A ball nut's housing hangs under a slide's table, and the gap between them varies from 0.7 to 1.3 mm with each build. Fill it, so that the nut sits within 0.02 mm of the screw's height.

Take x along the screw from the housing's flange end and y from the screw's line. The housing's top is 34 long and 50 wide. Four M4 screws pass at x 11 and 26, y ±19. A key, 4 wide and 20 long, crosses at x 12.5 and carries the thrust; the screws only clamp. The recess in the table is 57 wide and ends at x 35.5 with 6 mm corner radii.

Payload holes of 6 mm open into the recess at x 5, y 0 and ±25, and at x 30, y 0; on some tables at x 20, y 0 and ±25 instead. They must be closed, or a long screw could go further. The place is dry and indoors. We build 400 a year.

The gap differs from build to build, so this is one outline in many thicknesses. It is laser-cut from S355, ground on both faces from 0.7 to 1.3 mm in steps of 0.02, and blackened. Choosing the nearest grade leaves at most 0.01 mm of height error, and the ground thickness adds up to 0.005 mm.

The length equals the housing's 34 mm. The width is 56 mm, more than the housing's 50, because the payload holes at y ±25 reach out to y ±28 and must be covered. That leaves 0.5 mm a side in the recess. Corner radii of 4 mm clear the recess's 6 mm corners.

The key's slot has 0.4 mm of play in length and width, enough to drop over the key and still be held in place by it. The screw holes are 4.5 mm, so they locate nothing.

The part in build123d (millimetres):

```python
"""Housing shim. Ground from 0.7 to 1.3 in steps of 0.02; the grade puts the nut at the mean height of the screw's two ends. The key holds it in place."""

from build123d import *

AXIS_Z = 43  # screw and motor
CLEAR = {3: 3.4, 4: 4.5, 5: 5.5, 6: 6.6}
CARRIAGE_Z = 53
BAY_H, SEAT_H = 11, 9  # the channel is deeper at stop fork and nut flange, and at the nut housing
ROOF, HOUSING_ROOF = [CARRIAGE_Z + h - AXIS_Z for h in (BAY_H, SEAT_H)]  # above the screw's axis
HOUSING_L = 34
HOUSING_Z = (-20, 18)
HOUSING_HOLES_X, HOUSING_HOLES_Y = (11, 26), 19
KEY_X, KEY_W, KEY_L = 12.5, 4, 20  # DIN 6885 A; it lies across the travel and takes the thrust to the carriage
SHIM_T, SHIM_W, SHIM_R, SHIM_PLAY = HOUSING_ROOF - HOUSING_Z[1], 56, 4, 0.4
BOTH = (-1, 1)


def rounded(corners):
    """A face from corners (u, v) or (u, v, radius)."""
    with BuildSketch() as face:
        Polygon(*[c[:2] for c in corners], align=None)
        for u, v, radius in (c for c in corners if len(c) > 2):
            fillet(face.vertices().sort_by_distance((u, v, 0))[0], radius)
    return face.sketch


HOUSING_HOLES = [(x, side * HOUSING_HOLES_Y) for side in BOTH for x in HOUSING_HOLES_X]
SHIM_OUTLINE = [(x, y, SHIM_R) for x, y in ((0, -SHIM_W / 2), (HOUSING_L, -SHIM_W / 2), (HOUSING_L, SHIM_W / 2), (0, SHIM_W / 2))]

with BuildPart() as part:
    with BuildSketch():
        add(rounded(SHIM_OUTLINE))
        with Locations(*HOUSING_HOLES):
            Circle(CLEAR[4] / 2, mode=Mode.SUBTRACT)
        with Locations((KEY_X, 0)):
            SlotOverall(KEY_L + SHIM_PLAY, KEY_W + SHIM_PLAY, rotation=90, mode=Mode.SUBTRACT)
    extrude(amount=SHIM_T)

result = part.part
```
